Background: a Schuko socket needs a hard front that guides the plug and houses what lies behind. Depths run from the socket's mouth; the pins lie on the x axis.

- Plug side: recess 39 mm across, floor 17.5 deep; 4.8 mm pins at x = ±9.5; guides 33 mm apart in x with 5.4 mm notches at y = 0. A Europlug 35.3 mm wide must enter too.
- Earth clips 4 mm wide at y = ±17.3 rise from behind to 3.0 deep, reach inward to y = ±14.5 and swing out to ±20.7.
- A carrier, 42.8 mm across, fills the depth from 18.7 to 29.35. It is a 2.5 mm plate with a ring, ribs and a frame, 8.15 mm high, that bear on the floor's back. Inside the frame a shutter has 29 × 12 mm of room. The carrier has 9.6 mm wide gaps at ±y and must not turn.
- A cap closes the rear, with a spigot 43.5 mm across from 29.35 to 31.15 deep and a 48 mm flange. The joint is permanent.
- Loads: 100 N on the floor; 20 MPa of hot melt outside, once, with a steel core in the recess.
- 100,000 a year.

Glass-filled PBT stays stiff and true when melt presses on it, and it welds ultrasonically to a cap of the same plastic. I injection mould it in a two-plate tool.

The floor is 1.2 mm thick, since the carrier's ring, ribs and frame back it. Over the shutter it spans 12 mm. If all 100 N fell along the middle of that span, on the 17 mm of width that the holes leave, the bending moment would be 100 × 12 / 4 = 300 N·mm and the stress 74 MPa; this PBT breaks at about 120. It has 5.5 mm holes with a small countersink. The two guides stay solid, as they bear melt pressure, and their notch corners are chamfered by 1 mm for the Europlug.

The clips need room outside the recess, so each gets a channel 5.6 mm wide, from y = 14.2 to 21.3, inside a closed housing with 2 mm side walls. Apart from the side that meets the recess, the channels open only to the rear, so the core that forms the collar's bore forms them as well, without slides.

Behind the floor the wall steps out to a 48 mm collar, about 2.3 mm thick, that takes carrier and cap. Four small keys fit the carrier's gaps with 0.14 mm to spare a side, as both are drafted, and line it up with the pin holes.

The cap's spigot melts its way into the collar's bore. Moulded at the 43.5 mm that it measures once welded, it would just fit the bore and leave the weld no plastic to melt. So I ask the cap's designer to mould it 0.4 mm larger a side, 44.3 mm across, behind a 0.5 mm lead-in that slips into the bore. Melt that is pushed ahead has room in the 0.3 mm gap round the carrier. The bore itself stays plain, since a narrower mouth would catch on the core and stop the carrier.

The part in CadQuery (millimetres):

```python
"""Well. z = 0 is the socket's mouth, 1 mm in front of the well's rim; depths run toward -z."""

from math import radians, tan
import cadquery as cq

draft, deep_draft = 0.6, 1  # degrees
slope = tan(radians(draft))
wall = 1.5
thin_wall = 1.2
well_d, well_depth, hole_d, hole_pitch = 39, 17.5, 5.5, 19
flats = 33
notch_w = 5.4
notch_chamfer, flat_lead = 1, 0.7  # the notches' corners clear the ends of an EN 50075 Europlug, and the flats lead in
rim_r = 21
rim_z = -1
flat_top = -1.7
shutter_h = 5.5
rock_room = 1.5
head_room = 1.15
frame_h = rock_room + shutter_h + head_room
plate_t = 2.5
seam_l = 1.8
under_floor = -well_depth - thin_wall
plate_z = under_floor - frame_h
lid_z = plate_z - plate_t
collar_r, collar_out, collar_top, collar_z = 21.6, 24, -16.5, lid_z - seam_l
channel_w, channel_in, channel_out, channel_z, housing_t = 5.6, 14.2, 21.3, -2.7, 2
gap_w = 9.6
key_y = 19.8


def round_prism(radius, start, end, taper=slope):
    """A drafted cylinder that has this radius at its start."""
    length = abs(end - start)
    cone = cq.Solid.makeCone(
        radius, radius - taper * length, length, cq.Vector(0, 0, start), cq.Vector(0, 0, end - start)
    )
    return cq.Workplane(obj=cone)


def level(z):
    return cq.Workplane("XY", origin=(0, 0, z))


def both_sides(shape):
    return shape.union(shape.rotate((0, 0, 0), (0, 0, 1), 180))


def well_outside():
    housing = (  # closed housings behind the earth clips
        level(collar_top)
        .rect(channel_w + 2 * housing_t, 2 * (channel_out + housing_t))
        .extrude(channel_z + thin_wall - collar_top, taper=draft)
    )
    return (
        round_prism(collar_out, collar_z, collar_top)
        .union(round_prism(rim_r, rim_z, under_floor, -tan(radians(deep_draft))))
        .union(housing)
    )


def well_recess():
    """The room for the plug: a bore between two notched flats."""
    x, y = flats / 2, notch_w / 2
    lead = (
        cq.Workplane("XZ")
        .polyline([
            (x + 2 * flat_lead, flat_top + 2 * flat_lead),
            (x - flat_lead, flat_top - 4 * flat_lead),
            (x - flat_lead, flat_top + 2 * flat_lead),
        ])
        .close()
        .extrude(20, both=True)
    )
    lugs = (
        level(-well_depth)
        .polyline([
            (x + notch_chamfer, y),
            (x + 5, y),
            (x + 5, y + 10),
            (x, y + 10),
            (x, y + notch_chamfer),
        ])
        .close()
        .extrude(well_depth + flat_top, taper=draft)
        .cut(lead)
        .mirror("XZ", union=True)
    )
    return round_prism(well_d / 2, -well_depth, 0, -slope).cut(both_sides(lugs))


def well_rear():
    """The seat of carrier and cap, and the two clip channels, which open to the rear."""
    channel = (
        level(under_floor)
        .center(0, (channel_out + channel_in) / 2)
        .rect(channel_w, channel_out - channel_in)
        .extrude(channel_z - under_floor, taper=draft)
    )
    rear = round_prism(collar_r + slope * (under_floor - collar_z), collar_z, under_floor)
    rear = rear.union(both_sides(channel))
    key_h = frame_h + thin_wall
    for side in (1, -1):  # keys that line the carrier up with the pin holes
        key = (
            level(under_floor)
            .center(side * ((gap_w - wall) / 2 - 0.05), key_y + 1.5)
            .rect(wall, 3)
            .workplane(offset=-key_h)
            .rect(wall - 2 * slope * key_h, 3 - 2 * slope * key_h)
            .loft()
        )
        rear = rear.cut(both_sides(key))
    return rear


result = (
    well_outside()
    .cut(well_recess())
    .cut(well_rear())
    .copyWorkplane(level(-well_depth))
    .rarray(hole_pitch, 1, 2, 1)
    .cskHole(hole_d, hole_d + 0.5, 90, depth=2 * wall)
)
```
